A 30 t platform carrier needs a spine of two equal beams on its centre line: one stands on floor plates whose top is 80 mm above the hall floor, the other carries the deck on its top at 778 mm. Heights from 310 to 545 mm between them stay free for cables and hoses, the wheel gear swings to within 76 mm of the centre line when the floor rocks its axle by the full 4 degrees, and the beams must run past the axles, 2,410 mm either side of mid-length, after which short pieces will be welded on to reach the end plates at 3,131 mm. Reckon with half the payload, 147 kN, spread over the middle 4 m, carried at the axles and shared equally by the two beams; we need 40 a year, and our steel store delivers 6 m lengths.

The moment at mid-length is 73.6 kN × (2.41 − 1.0) m = 104 kN m, so 52 kN m for each beam. A rectangular hollow section of 120 × 200 with 8 mm walls has a section modulus of about 244,000 mm³ and sees 213 MPa. S235 would have only a tenth in hand, so the beam is S355.

At 200 high, the lower beam ends at 280 mm and the upper one starts at 578, both clear of the cable space. At 120 wide, 16 mm is left to the swinging wheel gear.

The length is 5,950 mm, which comes out of one 6 m bar with something left for the saw. The ends lie 565 mm beyond the axles, so the splices stay out of the highly loaded middle. The beam has no holes or notches: everything is welded to it, and sawing is the only operation.

The part in FreeCAD (millimetres):

```python
"""Main beam."""

import FreeCAD as App
import Part
from FreeCAD import Vector

BEAM_L, BEAM_W, BEAM_H, BEAM_WALL, BEAM_R = 5950, 120, 200, 8, 16


def rounded_box(w, h, length, r, z=0):
    """Box along x, centred on x and y, with its long edges rounded."""
    box = Part.makeBox(length, w, h, Vector(-length / 2, -w / 2, z))
    if not r:
        return box
    long_edges = [e for e in box.Edges if e.BoundBox.XLength > length / 2]
    return box.makeFillet(r, long_edges)


def bar(w, h, length, wall=0, r=0):
    """Flat bar or hollow section along x, lying on z = 0."""
    part = rounded_box(w, h, length, r)
    if wall:
        part = part.cut(rounded_box(w - 2 * wall, h - 2 * wall, length, r - wall, wall))
    return part


MAIN_BEAM = (BEAM_W, BEAM_H, BEAM_L, BEAM_WALL, BEAM_R)

result = bar(*MAIN_BEAM)
Part.show(result)
```
